Design the piece that covers the middle of a drone's frame and carries its flight controller and a slide-on camera module. The frame's flat top is z = 0, with its centre as origin and the nose toward -Y. It offers M3 threads at (±11, ±55.7), a 4.4 mm hole at (0, -30), a similar slot at (0, 66) and, from y = -127 forward, a 6 mm wide brace tip to rest on; bolt heads stand at (±18, ±85). The scar of its sprue, at the centre, needs a pocket 9 mm across and 1 mm deep.

The controller needs M3 threads at (±15.3, 16.8), (±15.3, 47.3) and (0, 76.4). Leads pass at (0, -77.5), 28.5 x 10, at (0, 24), 16 x 5.5, and at (15, 76), 4.5 across. The battery inlet's bracket stands on the piece under the front two screws and drops a tenon, 10 x 3 and 1.6 deep, at (0, -55.7). The module's eight keys, 6 long and reaching z = 2, point inward from x = ±23.2 to ±20.6 at y = -39, -22, 29 and 46, after sliding back 6.5. Its latch then holds it there with a barb, 8 long, that reaches in to x = -21.8 at y = -72. Its 28 mm wide camera pivots at y = -116, z = 19.5, with its heel 19.4 from the axis. Module and battery press down with up to 60 N. We need 500 yearly.

The load is small, but the piece needs undercuts for the keys and many openings, so I print it in PETG with the roof's top on the bed. The roof is 46 mm wide and 4 mm thick. Each key drops through an open slot and slides back under a lip 2 mm thick.

Two 4 mm pegs locate the piece, the rear one in the frame's slot, so small differences in length don't matter. Four screws go into the frame's threads, and heat-set inserts take the controller's screws.

The camera's heel swings almost down to z = 0, below the roof's top. The nose therefore runs on as a chin, 11 mm deep below the frame's top, with a 29 mm wide window. Its tip rests on the brace. The weak place is beside the front lead opening, where the bolt-head holes leave two strips each side, 4.7 mm together.

The part in build123d (millimetres):

```python
"""Centre body. A roof that lies on the spine, with z = 0 on the frame's top, and the chin that hangs before it."""

import math
from build123d import *

SPAN = 175  # centre to each row of motors, and motor to motor along a row
DECK_Z = 83  # the frame's level top above the floor
ROOF_T = 4  # the centre body over the spine
FIT = 0.2  # printed and moulded fits, a side
LEAD_IN = 0.5
M3_COARSE = 3.6
INSERT_D = 4
WASHER_POCKET = 6.6
SPINE_RIB_X = 11
PAN_BOLT = (18, 85)
PAN_BOLT_SEAT = 7.6
PEGS_Y = (-30, 66)
PEG_D = 4
PEG_L = 2.4
ARM_ANGLE = 40
ARM_OFFSET = 14
NOSE = [(0, 127), (3, 127), (3, 132), (5, 138), (12, 145), (0, 143)]  # the gusset at the front brace's apex, on whose tip the chin rests; y counts forward here
BODY_W, BODY_FRONT, BODY_REAR = 46, -92, 98
CHIN, CHIN_T = [(29, BODY_FRONT), (29, -111), (22, -120), (8, -130)], 11  # its depth under the frame's top
CHIN_WINDOW, CHIN_LIP = (29, -120.5, -98), 4.5  # the camera's heel swings into it
CHIN_POCKET = [(17.5, -95), (26, -95), (26, -110), (20.5, -117), (17.5, -117)]
STACK_WINDOW = (16, 5.5)
GATE_POCKET = (9, 1)  # under the roof, over the scar of the frame's sprue
COAX_HOLE, COAX_HOLE_D = (15, 76), 4.5
BRACKET_TENON = (10, 3, 1.6)
POWER_WINDOW, POWER_WINDOW_Y = (28.5, 10), -77.5  # passes the inlet on its leads
ROOF_WINDOW_R = 4.5
FC_Y = 32
FC_SIZE = 40
FC_HOLES = 30.5
FC_STACK = -8
CARD_GAP = 0.4
CARD_SCREW = 24
CARD_Y = FC_Y + FC_SIZE / 2 + CARD_GAP
FC_SCREWS = [(x * FC_HOLES / 2, FC_Y + y * FC_HOLES / 2) for y in (-1, 1) for x in (-1, 1)] + [(0, CARD_Y + CARD_SCREW)]
WALL_X = BODY_W / 2 + FIT
SHELL_Z = DECK_Z + FIT
SLIDE = 6.5  # the top module is set on so far forward and pushed back
KEYS_Y, KEY_L, KEY_W, KEY_H = (-39, -22, 29, 46), 6, 2.6, 1.8  # rigid keys, which slide under the roof's edge
LATCH_Y = (-44, -76)
BARB = 1.2
BARB_L = 8
CATCH_PLAY = 0.4  # between the latch's barb and what it catches on
BASE = (Align.CENTER, Align.CENTER, Align.MIN)
HANG = (Align.CENTER, Align.CENTER, Align.MAX)
QUADRANTS = [(-1, -1), (1, -1), (-1, 1), (1, 1)]


def sin(degrees):
    return math.sin(math.radians(degrees))


def cos(degrees):
    return math.cos(math.radians(degrees))


def arm_edge_y(x, n):
    """The y at which a line along the rear arm on the +X side, offset by n from its motor's axis, crosses x."""
    return SPAN + (x - SPAN) * sin(ARM_ANGLE) / cos(ARM_ANGLE) + n / cos(ARM_ANGLE)


def both_sides(points):
    return [*points, *[(-x, y) for x, y in reversed(points) if x]]


def four(point):
    return [(sx * point[0], sy * point[1]) for sx, sy in QUADRANTS]


def shape(points):
    """The corners of a polygon, put in anticlockwise order."""
    area = sum(a[0] * b[1] - a[1] * b[0] for a, b in zip(points, [*points[1:], points[0]]))
    return points if area > 0 else points[::-1]


BODY_SCREWS = four((SPINE_RIB_X, arm_edge_y(SPINE_RIB_X, ARM_OFFSET)))
BRACKET_Y = BODY_SCREWS[0][1]


def lead_ways(corner):
    """Through spine and roof: for the battery inlet on its leads, the stack lead and the aerial's lead."""
    with BuildSketch() as ways:
        with Locations((0, POWER_WINDOW_Y)):
            RectangleRounded(*POWER_WINDOW, corner)
        with Locations((0, FC_Y + FC_STACK)):
            RectangleRounded(*STACK_WINDOW, 1)
        with Locations(COAX_HOLE):
            Circle(COAX_HOLE_D / 2)
    return ways.sketch


ways = lead_ways(ROOF_WINDOW_R)
with BuildPart() as body:
    with BuildSketch(Plane.XY.offset(-CHIN_T)):
        Polygon(*shape(both_sides([(BODY_W / 2, BODY_REAR), (BODY_W / 2, BODY_FRONT), *CHIN])), align=None)
    extrude(amount=CHIN_T + ROOF_T)
    chamfer(body.faces().sort_by(Axis.Z)[-1].edges(), LEAD_IN)
    with BuildSketch():
        with Locations((0, BODY_FRONT)):
            Rectangle(2 * BODY_W, BODY_REAR - BODY_FRONT, align=(Align.CENTER, Align.MIN))
        for side in (-1, 1):
            Polygon(*shape([(side * x, y) for x, y in CHIN_POCKET]), align=None)
        with Locations((0, LEAD_IN - NOSE[1][1])):  # for the tip of the front brace's gusset
            Rectangle(2 * (NOSE[1][0] + LEAD_IN), 2 * ROOF_T, align=(Align.CENTER, Align.MAX))
    extrude(amount=-CHIN_T, mode=Mode.SUBTRACT)
    Cylinder(GATE_POCKET[0] / 2, GATE_POCKET[1], align=BASE, mode=Mode.SUBTRACT)
    with Locations(*[(0, y) for y in PEGS_Y]):
        Cylinder(PEG_D / 2, PEG_L - LEAD_IN, align=HANG)
        with Locations((0, 0, LEAD_IN - PEG_L)):
            Cone(PEG_D / 2 - LEAD_IN, PEG_D / 2, LEAD_IN, align=HANG)
    with BuildSketch(Plane.XY.offset(-CHIN_T)):  # ways for the leads and the camera's heel, and room for the pan bolts' heads
        add(ways)
        with Locations((0, (CHIN_WINDOW[1] + CHIN_WINDOW[2]) / 2)):
            Rectangle(CHIN_WINDOW[0], CHIN_WINDOW[2] - CHIN_WINDOW[1])
        with Locations(*four(PAN_BOLT)[:2]):
            Circle(WASHER_POCKET / 2)
        with Locations(*four((PAN_BOLT[0] + ROOF_T, PAN_BOLT[1]))[2:]):
            SlotCenterToCenter(2 * ROOF_T, PAN_BOLT_SEAT)
        with Locations((0, BRACKET_Y)):  # takes the tenon of the inlet's bracket
            Rectangle(BRACKET_TENON[0] + 2 * FIT, BRACKET_TENON[1] + 2 * FIT)
    extrude(amount=CHIN_T + ROOF_T, mode=Mode.SUBTRACT)
    with BuildSketch(Plane.YZ):  # lets the heel of a tilted camera slide forward
        Polygon((CHIN_WINDOW[1], ROOF_T), (CHIN_WINDOW[1] - SLIDE, ROOF_T), (CHIN_WINDOW[1], ROOF_T - SLIDE), align=None)
    extrude(amount=CHIN_WINDOW[0] / 2, both=True, mode=Mode.SUBTRACT)
    with BuildSketch(Plane.XZ.offset(-CHIN_WINDOW[1])):  # blunts the ends of the lip before it
        for x in (-CHIN_WINDOW[0] / 2, CHIN_WINDOW[0] / 2):
            Polygon(*shape([(x, ROOF_T), (x - math.copysign(CHIN_LIP, x), ROOF_T), (x, ROOF_T - CHIN_LIP)]), align=None)
    extrude(amount=2 * SLIDE, mode=Mode.SUBTRACT)
    with Locations(*[(*p, ROOF_T) for p in BODY_SCREWS]):
        Hole(M3_COARSE / 2)
    with Locations(*[(*p, ROOF_T) for p in FC_SCREWS]):
        CounterSinkHole(INSERT_D / 2, INSERT_D / 2 + 0.3, counter_sink_angle=90)
    back, lip = WALL_X - KEY_W - FIT, SHELL_Z + KEY_H - DECK_Z
    for y in KEYS_Y:  # the top module's keys drop in at the front of these slots and slide back under the lip
        for length, top in ((KEY_L + 2 * FIT, ROOF_T), (KEY_L + 2 * FIT + SLIDE, lip)):
            with Locations((0, y - SLIDE - KEY_L / 2 - FIT)), GridLocations(2 * back + ROOF_T, 1, 2, 1):
                Box(ROOF_T, length, top, align=(Align.CENTER, Align.MIN, Align.MIN), mode=Mode.SUBTRACT)
    with Locations((-BODY_W / 2, LATCH_Y[1] + BARB_L / 2)):  # notch for its latch
        Box(2 * (BARB + FIT), BARB_L + 2 * CATCH_PLAY, ROOF_T, align=BASE, mode=Mode.SUBTRACT)

result = body.part
```
